- Datum (mm): output axis; z 0 on the case's rim, up positive.
- Job: closes the greased gear case of a robot servo, carries the upper bearings, and is the face by which customers mount the servo.
- Customer's flat plate on z 3.7: M3 screws at x 9/-24, y ±9. They pass 5.9 N m.
- Output bush: 10 × 4, top at z 3.7; flange 12 × 1 at its lower end; 345 N.
- Spindle bushes, 3 long: 3.5 wide at (-20.18, 6.36), lower face z -4.6; 4.5 wide at (-11.61, ±5.63), lower face z -0.4. Spindle tips enter 2.8; up to 340 N.
- Case: reamed holes 2.5 × 4.5 deep at (0, ±13.7); M2 × 6 screws, heads 3.5 × 1.3, at (12.7, ±13.5), (-21, -13.5), (-28.5, 13.5). Its end at x 15 is open, 18 deep, 23.4 wide at the rim and 22.1 at the bottom (2° a side); the floor there stops at x 13.4.
- Motor can begins at x -31 and rises to z 2.1.
- 5,000 a year.

The lid is die cast in A380, because bosses, bearing pads and the cover for the open end then come in one piece. Bush seats, pegs and holes are all cut from the inside in one set-up, so they agree with each other.

Two pegs, 2.47 mm across and 4 mm long, are milled from the casting. They enter the case before the spindle tips, which reach only 2.8 mm into their bushes, so nobody has to line up three shafts blind.

The plate is 2 mm thick, with bosses 1.7 mm higher. These give the M3 threads 3.7 mm and leave the lid screws' heads 0.4 mm below the customer's plate. The output bush goes in from below, so its flange stops the shaft from pulling it out.

An apron 22.9 mm wide at the rim and 21.6 mm at the bottom hangs down to close the open end, with 0.25 mm free at each side. The lid also stops 0.25 mm short of the motor.

CAD program (CadQuery, mm):

```python
"""Lid."""

from math import atan, cos, degrees, pi, radians, sqrt, tan
import cadquery as cq

CASE_L, CASE_W, CASE_H, CASE_R = 46, 32, 18, 2.5
FREE_END = 15
CASE_X = FREE_END - CASE_L / 2
EDGE_R = 0.6
OUTER_DRAFT, INNER_DRAFT, BOSS_DRAFT = 1, 2, 3
LEAD_IN, BREAK = 0.3, 0.2  # chamfers of seats and of plain edges
MOUNTS = [(x, y) for x in (9, -24) for y in (-9, 9)]  # M3 on 33 x 18, the mounting face of the 46 x 32 frame
MOUNT_THREAD = 3
MOUNT_MOUTH = 3.7
MOUNT_BOSS_D, PIN_BOSS_D, RING_D = 7.6, 6.6, 13.2
BOSS_R = 0.3
LID_T, LID_BOSS_H, LID_DRAFT = 2, 1.7, 2
LID_SCREW_Y = 13.5
LID_SCREWS = [(12.7, -LID_SCREW_Y), (12.7, LID_SCREW_Y), (-21, -LID_SCREW_Y), (-28.5, LID_SCREW_Y)]
SCALLOP_D = 4
LID_HOLE_D = 2.4
SCREW_POST_R = 1.8
OPENING = LID_SCREW_Y - SCREW_POST_R  # half width of the open end, which the lid's apron closes
PEG_Y = 13.7
PEGS = [(0, -PEG_Y), (0, PEG_Y)]
PEG_D = 2.47
PEG_L = 4
PEG_LEAD_IN = 0.4
LID_GAP = 0.25  # between the lid and the motor, and on each side of the apron
APRON_T, APRON_ROOT_R = 1.7, 0.5
LID_TOP = CASE_H + LID_T + LID_BOSS_H
MOTOR_Y, MOTOR_Z = -2.5, 7.9


class Gear:
    """An involute gear; the shift is in modules."""

    def __init__(self, teeth, module, shift, width, helix=0):
        self.teeth = teeth
        self.module = module
        self.shift = shift
        self.width = width
        self.helix = helix

    @property
    def pitch_r(self):
        return self.teeth * self.module / cos(radians(self.helix)) / 2


SHIFT = 0.4
WORM_MODULE = 0.3
WORM_PITCH_D = 5.7
WORM_LEAD = 0.942
LEAD_ANGLE = degrees(atan(WORM_LEAD / pi / WORM_PITCH_D))  # 3 degrees: it locks from a friction of 0.05, so also while it turns
WORM_WHEEL = Gear(40, WORM_MODULE, 0, 2.6, LEAD_ANGLE)  # a crossed helical gear, which wants hard steel on both sides
FIRST_PINION = Gear(11, 0.4, SHIFT, 3.8)
SECOND_WHEEL = Gear(32, 0.4, -SHIFT, 3)
SECOND_PINION = Gear(13, 0.5, SHIFT, 4.5)
THIRD_WHEEL = Gear(32, 0.5, -SHIFT, 4)
OUTPUT_PINION = Gear(12, 0.6, SHIFT, 7)
OUTPUT_GEAR = Gear(31, 0.6, -SHIFT, 7)
AXIS_Y = (SECOND_PINION.pitch_r + THIRD_WHEEL.pitch_r) / 2
AXIS_X = -sqrt((OUTPUT_PINION.pitch_r + OUTPUT_GEAR.pitch_r) ** 2 - AXIS_Y ** 2)
WHEEL_Y = MOTOR_Y + WORM_PITCH_D / 2 + WORM_WHEEL.pitch_r
WHEEL_X = AXIS_X - sqrt((FIRST_PINION.pitch_r + SECOND_WHEEL.pitch_r) ** 2 - (WHEEL_Y - AXIS_Y) ** 2)
FIRST, SECOND, THIRD = AXES = [(WHEEL_X, WHEEL_Y), (AXIS_X, AXIS_Y), (AXIS_X, -AXIS_Y)]
SMALL_SEAT_D = 3.5
LARGE_SEAT_D = 4.5
LINER_L = 3
SEAT_DS = [SMALL_SEAT_D, LARGE_SEAT_D, LARGE_SEAT_D]
SEAT_DEPTH, REAMER_STOCK, REAMER_RUNOUT = LINER_L - 0.15, 0.2, 0.5  # the bush's chamfer enters the run-out
PAD_WALL, PAD_TOP = 0.95, 2.1
LAND, END_PLAY = 0.2, 0.2  # the thrust shoulders stand clear of the teeth
OUTPUT_Z = PAD_TOP + LAND
WORM_WHEEL_Z = MOTOR_Z - WORM_WHEEL.width / 2
SECOND_Z = OUTPUT_Z + OUTPUT_GEAR.width + 0.4
FIRST_TOP = WORM_WHEEL_Z + WORM_WHEEL.width + FIRST_PINION.width
TRAIN_TOP = SECOND_Z + SECOND_WHEEL.width + SECOND_PINION.width
LID_PADS = [top + LAND + END_PLAY for top in (FIRST_TOP, TRAIN_TOP, TRAIN_TOP)]
LID_BUSH_D = 10
LID_BUSH_FLANGE_D = 12
BUSH_L = 4
BUSH_FLANGE_T = 1
BUSH_RECESS = 0.6
LID_BUSH_Z = LID_TOP - BUSH_L


def slope(height, angle):
    return height * tan(radians(angle))


def turned(*outline):
    """A solid of revolution about Z, from the (radius, z) corners of its section."""
    return cq.Workplane("XZ").polyline(outline).close().revolve(360, (0, 0, 0), (0, 1, 0))


def boss(diameter, height):
    """A cast boss on z = 0, with draft, a rounded top edge and a blend at its root."""
    r = diameter / 2
    foot = r + slope(height, BOSS_DRAFT)
    section = (
        cq.Sketch()
        .polygon([(0, -0.5), (foot + 0.4, -0.5), (foot + 0.4, 0), (foot, 0), (r, height), (0, height), (0, -0.5)])
        .vertices(cq.selectors.BoxSelector((r - 0.01, -0.01, -1), (foot + 0.01, height + 0.01, 1)))
        .fillet(BOSS_R)
    )
    return cq.Workplane("XZ").placeSketch(section).revolve(360, (0, 0, 0), (0, 1, 0))


def pad(seat_d, height, x, y):
    """A drafted pad for a spindle's bush, down from z = 0."""
    r = seat_d / 2 + PAD_WALL
    return cq.Solid.makeCone(r + slope(height, LID_DRAFT), r, height, cq.Vector(x, y, 0), cq.Vector(0, 0, -1))


def reamed_hole(diameter, depth):
    """A reamed blind hole up from z = 0, with its lead-in and the drill's run-out."""
    r, drill = diameter / 2, (diameter - REAMER_STOCK) / 2
    return turned((0, 0), (r + BREAK, 0), (r, BREAK), (r, depth), (drill, depth),
                  (drill, depth + REAMER_RUNOUT), (0, depth + REAMER_RUNOUT))


high, shoulder, r = LID_T + LID_BOSS_H, LID_BUSH_Z + BUSH_FLANGE_T - CASE_H, LID_BUSH_D / 2
half = OPENING - LID_GAP

# the plate
outline = cq.Sketch().rect(CASE_L - LID_GAP, CASE_W).vertices().fillet(CASE_R)
lid = (
    cq.Workplane("XY", origin=(CASE_X + LID_GAP / 2, 0, 0))
    .placeSketch(outline)
    .extrude(LID_T, taper=LID_DRAFT)
    .faces(">Z")
    .edges()
    .fillet(EDGE_R - 0.1)
)

# the bosses, with scallops for the screw heads
for diameter, places in ((MOUNT_BOSS_D, MOUNTS), (PIN_BOSS_D, [SECOND, THIRD]), (RING_D, [(0, 0)])):
    for x, y in places:
        lid = lid.union(boss(diameter, LID_BOSS_H).translate((x, y, LID_T)))
for x, y in LID_SCREWS:
    lid = lid.cut(cq.Workplane(obj=cq.Solid.makeCone(
        SCALLOP_D / 2, SCALLOP_D / 2 + slope(LID_T, BOSS_DRAFT), LID_T, cq.Vector(x, y, LID_T))))

# the apron
apron = (
    cq.Workplane("XY", origin=(FREE_END - APRON_T / 2, 0, 0))
    .rect(APRON_T, 2 * half)
    .workplane(offset=-CASE_H)
    .rect(APRON_T - 2 * slope(CASE_H, OUTER_DRAFT), 2 * (half - slope(CASE_H, INNER_DRAFT)))
    .loft(ruled=True)
)
lid = (
    lid.union(apron)
    .edges(cq.selectors.NearestToPointSelector((FREE_END - APRON_T, 0, 0)))
    .fillet(APRON_ROOT_R)
)

# the pads with their seats, and the pegs
for (x, y), seat_d, level in zip(AXES, SEAT_DS, LID_PADS):
    lid = lid.union(cq.Workplane(obj=pad(seat_d, CASE_H - level, x, y)))
    lid = lid.cut(reamed_hole(seat_d, SEAT_DEPTH).translate((x, y, level - CASE_H)))
pegs = (
    cq.Workplane("XY")
    .pushPoints(PEGS)
    .circle(PEG_D / 2)
    .extrude(-PEG_L)
    .faces("<Z")
    .edges()
    .chamfer(PEG_LEAD_IN)
)
lid = lid.union(pegs)

# the seat of the lid's bush
flange_r = (LID_BUSH_FLANGE_D + BUSH_RECESS) / 2
lid = lid.cut(turned((0, 0), (flange_r, 0), (flange_r, shoulder), (r + LEAD_IN, shoulder),
                     (r, shoulder + LEAD_IN), (r, high), (0, high)))

# the mounting threads and the screw holes
lid = (
    lid.copyWorkplane(cq.Workplane("XY", origin=(0, 0, high)))
    .pushPoints(MOUNTS)
    .cskHole(MOUNT_THREAD, MOUNT_MOUTH, 90, depth=high)
)
lid = (
    lid.copyWorkplane(cq.Workplane("XY"))
    .pushPoints(LID_SCREWS)
    .circle(LID_HOLE_D / 2)
    .cutBlind(LID_T)
)

result = lid
```
